Positive and negative plates in a sealed lead-acid cell must never touch, yet acid and oxygen have to pass between them. Please design the layer that does this, one for each positive plate, nine million a year.

Heights from the cell floor:
- The positive plate is 44.5 mm wide and 2.5 mm thick, from 2 to 76 mm up. Its lower edge needs the same protection as its faces.
- A negative plate stands 1.7 mm from each of its faces.
- Lead bars cross above the plates at 80.5 mm.
- The cell is 48 mm long at the top and 46.5 mm at the floor.

The layer also stores most of the cell's free acid (1.35 g/cm³) and presses on the plates to hold their paste. For that it should be squeezed by 15 to 30% once fitted.

Absorbent glass mat does all of it: it resists the acid, soaks it up, leaves some pores open for gas and springs back. It comes from the roll, is folded and is trimmed to a plain outline.

One piece is folded round the plate's lower edge. That covers both faces and puts mat under the plate, so no separate floor strip is needed.

The mat is 2.1 mm thick when free. In the 1.7 mm gap it is squeezed by 19%.

It is 48 mm wide, 1.75 mm more than the plate on each side. Near the floor the cell is only 46.5 mm long, so the edges curl round the plates and close the way for a short there. The legs end 78.5 mm up, 2.5 mm above the plate and 2 mm below the lead bars.

CAD program (FreeCAD, mm):

```python
"""Separator. Drawn at its free size, folded round a positive plate. It is cut wider than the cell: its edges curl round the plates.
The origin is the centre of the fold, 3.15 above the cell floor. FLOOR and MAT_TOP are heights from the case's underside, 2 below the cell floor."""

import FreeCAD as App
import Part
from FreeCAD import Vector

FLOOR = 2
POSITIVE_T = 2.5
MAT_T, MAT_FITTED, MAT_W, MAT_TOP = 2.1, 1.7, 48, 80.5
FOLD_R = (POSITIVE_T + MAT_FITTED - MAT_T) / 2
FOLD_Z = FLOOR + MAT_T + FOLD_R

outer_r = FOLD_R + MAT_T
leg = MAT_TOP - FOLD_Z


def point(x, z):
    return Vector(x, -MAT_W / 2, z)


profile = Part.Wire([
    Part.LineSegment(point(-outer_r, leg), point(-outer_r, 0)).toShape(),
    Part.Arc(point(-outer_r, 0), point(0, -outer_r), point(outer_r, 0)).toShape(),
    Part.LineSegment(point(outer_r, 0), point(outer_r, leg)).toShape(),
    Part.LineSegment(point(outer_r, leg), point(FOLD_R, leg)).toShape(),
    Part.LineSegment(point(FOLD_R, leg), point(FOLD_R, 0)).toShape(),
    Part.Arc(point(FOLD_R, 0), point(0, -FOLD_R), point(-FOLD_R, 0)).toShape(),
    Part.LineSegment(point(-FOLD_R, 0), point(-FOLD_R, leg)).toShape(),
    Part.LineSegment(point(-FOLD_R, leg), point(-outer_r, leg)).toShape(),
])
mat = Part.Face(profile).extrude(Vector(0, MAT_W, 0))

result = mat
Part.show(result)
```
